- Purpose: to stop a battery pack from rattling in its bay inside a floor robot.
- The pack is 135 x 38 mm and weighs 400 g. Its long edges are rounded by 9 mm, so the flat of its top is 20 mm wide.
- Datum: the pack's top face. The bay's flat roof lies 2 mm above it.
- The flat of the roof is 136 mm long. Ribs leave 38.4 mm free across the pack's width.
- Parcel handling can throw the pack upward at 40 g, which is 157 N.
- The pack is pushed in from below, warms in use and is changed every few years. The part stays in the robot.
- Quantity: 60,000 a year.

A 2 mm gap has to be filled with something that always pushes a little and forgives the spread in pack height. Foam does both, if it is a soft kind that springs back after years of being squeezed warm. Microcellular polyurethane does; plain polyethylene or EVA foam takes a set and would let the pack rattle, so the order must name the polyurethane. A sheet 3 mm thick is squeezed by a third, so it still presses when a pack is slightly low.

The pad is 110 x 24 mm. It covers the full 20 mm width of the pack's flat and stays well inside the ribs. At 40 g the load spreads over 110 x 20 mm, which makes 157 / 2,200 = 0.07 MPa. The foam may flatten for a moment, but the pack then meets the roof through a soft layer and not with a knock.

It is cut from sheet on a steel-rule die and glued to the roof, so it stays there when the pack comes out. The corners have a radius of 3 mm, which a bent rule gives easily and which peels less readily than a sharp corner.

CAD program (CadQuery, mm):

```python
"""Battery pad."""

import cadquery as cq

outer, thickness = (110, 24, 3), 3
length, width, radius = outer

result = (
    cq.Workplane("XY")
    .box(length, width, thickness, centered=(True, True, False))
    .edges("|Z")
    .fillet(radius)
)
```
